Three screws hold the white ABS cap of a robot joint, and this cover hides them and keeps dirt out of their wells. It lies in a round recess in the middle of the cap, 116 mm across at its floor and 2 mm deep. The wells open in that floor on a 90 mm circle and are about 7.5 mm wide; at the centre a dimple, 16 mm across, holds the moulding's gate mark below the floor. A fitter must be able to take the cover off without tools when the joint is serviced, and a hand sliding over the cap should not catch its edge. The yearly need is 600.

The cover carries no load, so it can be a plain disc with adhesive on its back. It is cut from 1 mm ABS sheet on a steel-rule die, the same plastic as the cap, so both age and expand alike. Screws or snaps would add features to the cap for a piece that is only peeled off.

The disc is 115 mm across. That leaves 0.5 mm all round in the recess, enough to drop it in by hand and to lift its edge with a fingernail. At 1 mm thick it lies 1 mm below the cap's surface, where a sliding hand passes over it.

Outside the screw wells there is still a ring of more than 8 mm for the adhesive, so each well is closed on all sides. The gate mark sits in its dimple and does not lift the middle, so the disc needs no hole.

The model, in CadQuery:

```python
"""Cap disc 45."""

import cadquery as cq

RECESS = 58  # radius of the recess at its floor
CAP_DISC = 1


def make_cap_disc(recess):
    """Self-adhesive; it is peeled off to reach the cap's screws."""
    return cq.Workplane("XY").circle(recess - 0.5).extrude(CAP_DISC)


result = make_cap_disc(RECESS)
```
